Two of these hold up the front of the robot's upper deck, across the slot through which a lidar looks out. Each stands on a steel bridge 4.76 mm thick and carries a steel deck 6.35 mm thick; the faces are 126.24 mm apart. An M8 screw, 20 long, comes through each sheet on the post's axis.

The post stands 219 mm from the lidar's axis and hides whatever lies behind it, so keep it slim. On its way it passes a 21 mm round opening in the base's cover. It takes 500 N down, and 100 N sideways at the deck when someone leans on the robot. Both screws are tightened with the post already standing, and it must not turn with them. It stays visible in the slot, from 3 to 20 mm below the deck, and the slot gets splashed. Quantity: 4,000 a year.

Bright mild steel bar of 19.05 mm needs no turning on its outside and passes the 21 mm opening with 1 mm all round. It hides about 5 degrees from the lidar.

The length is set by the two faces, so the bar is sawn long and both ends are faced on the lathe, which also drills, taps and chamfers them. The M8 threads are 18 mm deep; the screws reach in 15.2 mm below and 13.6 above.

A 6 mm cross hole, 40 mm above the foot, takes a tommy bar that holds the post while the lower screw is tightened. The upper one follows when the base's cover already hides the hole, and can turn the post only tighter onto the lower. The hole is also the weakest section: 100 N at a lever of 86 mm gives 8,600 / 316 = 27 MPa. The drilled hole from below ends 12 mm short of it.

Powder coat covers the outside from end to end, as the visible stretch lies close under the deck. Only the end faces and threads are masked, so that the joints clamp metal on metal.

The part in CadQuery (millimetres):

```python
"""Front post."""

import math
import cadquery as cq

WALL = 3
COLLAR_Z = 263
PLATE_T = 4.76
POST_D = 19.05
DECK_Z = COLLAR_Z + WALL + 1
TAP_DRILL = {3: 2.5, 4: 3.3, 5: 4.2, 6: 5, 8: 6.8}
POST_CHAMFER = 0.5
TOMMY_D = 6
TOMMY_Z = 40
THREAD_DEEP = 18
DRILL_DEEP = 23
SPAN_Z = 136
SPAN_TOP = SPAN_Z + PLATE_T
FRONT_POST_H = DECK_Z - SPAN_TOP


def blind_thread(d):
    """A tapped hole from z = 0 down, with its lead-in and the drill's point."""
    r, core = d / 2, TAP_DRILL[d] / 2
    profile = [(0, 0), (r + 0.4, 0), (r, -0.4), (r, -THREAD_DEEP), (core, -THREAD_DEEP), (core, -DRILL_DEEP), (0, -DRILL_DEEP - core * math.tan(math.radians(31)))]
    return cq.Workplane("XZ").polyline(profile).close().revolve(360, (0, 0, 0), (0, 1, 0))


tommy_hole = cq.Workplane("XZ", origin=(0, 0, TOMMY_Z)).circle(TOMMY_D / 2).extrude(POST_D, both=True)

post = (
    cq.Workplane("XY")
    .circle(POST_D / 2)
    .extrude(FRONT_POST_H)
    .edges("%CIRCLE")
    .chamfer(POST_CHAMFER)
    .cut(blind_thread(8).translate((0, 0, FRONT_POST_H)))
    .cut(blind_thread(8).rotate((0, 0, 0), (1, 0, 0), 180))
    .cut(tommy_hole)
)

result = post
```
